- Top plate of a robot's sensor head: a satellite antenna on it, a depth camera in front.
- Datum: the antenna's centre on the plate's upper face; x right, y forward, z up.
- Antenna: 76 × 119 mm, long side along y, 0.23 kg, screw holes at (±20.3, ±41.9) for M4. Its plug, 16 mm in diameter, hangs down at the centre.
- Four spacers with M4 threads carry the plate from below at (±42, ±20).
- Depth camera: 165 × 36 mm, 0.3 kg, looking level forward. Its back is at y = 107 mm and its centre at z = -26. M4 threads at x = ±70; an 11 mm plug leaves its back at x = 28.
- A lidar looks out underneath: nothing may reach below z = -55.
- Sun, rain drips, vibration. Two a year.

Both instruments fit on one folded sheet: the antenna lies on the flat and the camera hangs on a flange turned down at the front. I use 3 mm 5052, which folds tightly and keeps the top of the mast light, and powder-coat it.

The flange is 186 mm wide and ends 46 mm below the upper face. It backs the whole camera and stays 9 mm above the lidar's limit. Its lower corners are rounded to 8 mm.

Behind the flange the plate narrows toward the rear, since only the antenna needs support there. An 18 mm hole passes the antenna's plug and a 16 mm hole in the flange the camera's. All screws are M4 in 4.5 mm holes.

The model, in CadQuery:

```python
"""Antenna plate. Drawn upside down, origin under the antenna; the flange carries the depth camera."""

import math

import cadquery as cq

SIDES = (-1, 1)  # left, right
CLEAR = {3: 3.4, 4: 4.5, 5: 5.5, 6: 6.6, 8: 9, 10: 11, 14: 15.5}  # ISO 273, medium
SHEET = 3
HEAD_Y = -319
HEAD_FRONT = -212
HEAD_POSTS = [(s * 42, t * 20) for s in SIDES for t in SIDES]
ANTENNA_SCREWS, ANTENNA_PLATE_X, CAMERA_LIP = [(s * 20.3, t * 41.9) for s in SIDES for t in SIDES], 93, 40  # ARINC 743 holes
DEPTH_SCREW = 70
DEPTH_DROP = 26
DEPTH_PLUG = (11, 22)
DEPTH_PLUG_X = 28


edge = HEAD_FRONT - HEAD_Y - 2 * SHEET
side_corners = cq.selectors.BoxSelector(
    (-ANTENNA_PLATE_X - 1, edge - 36, 1), (ANTENNA_PLATE_X + 1, edge - 34, SHEET - 1)
)
plate = (
    cq.Workplane("XY")
    .polyline([
        (ANTENNA_PLATE_X, edge),
        (-ANTENNA_PLATE_X, edge),
        (-ANTENNA_PLATE_X, edge - 35),
        (-50, -66),
        (50, -66),
        (ANTENNA_PLATE_X, edge - 35),
    ])
    .close()
    .extrude(SHEET)
    .edges(side_corners).fillet(40)
    .edges("|Z and <Y").fillet(50)
)

# The flange, with its bend of inner radius SHEET
bend_z = 2 * SHEET
top = bend_z + CAMERA_LIP
inner, outer = (r * math.sqrt(0.5) for r in (SHEET, 2 * SHEET))
flange = (
    cq.Workplane("YZ")
    .moveTo(edge, 0)
    .threePointArc((edge + outer, bend_z - outer), (edge + 2 * SHEET, bend_z))
    .lineTo(edge + 2 * SHEET, top)
    .lineTo(edge + SHEET, top)
    .lineTo(edge + SHEET, bend_z)
    .threePointArc((edge + inner, bend_z - inner), (edge, SHEET))
    .close()
    .extrude(ANTENNA_PLATE_X, both=True)
    .edges("|Y and >Z").fillet(8)
)

sheet_plane = cq.Workplane("XY")
flange_plane = cq.Workplane("XZ", origin=(0, edge + 2 * SHEET, 0))
result = (
    plate.union(flange)
    .copyWorkplane(sheet_plane)
    .pushPoints(HEAD_POSTS + ANTENNA_SCREWS).circle(CLEAR[4] / 2).cutBlind(SHEET)
    .copyWorkplane(sheet_plane)
    .circle(18 / 2).cutBlind(SHEET)
    .copyWorkplane(flange_plane)
    .pushPoints([(s * DEPTH_SCREW, DEPTH_DROP) for s in SIDES]).circle(CLEAR[4] / 2).cutBlind(SHEET)
    .copyWorkplane(flange_plane)
    .pushPoints([(-DEPTH_PLUG_X, DEPTH_DROP)]).circle((DEPTH_PLUG[0] + 5) / 2).cutBlind(SHEET)
)
```
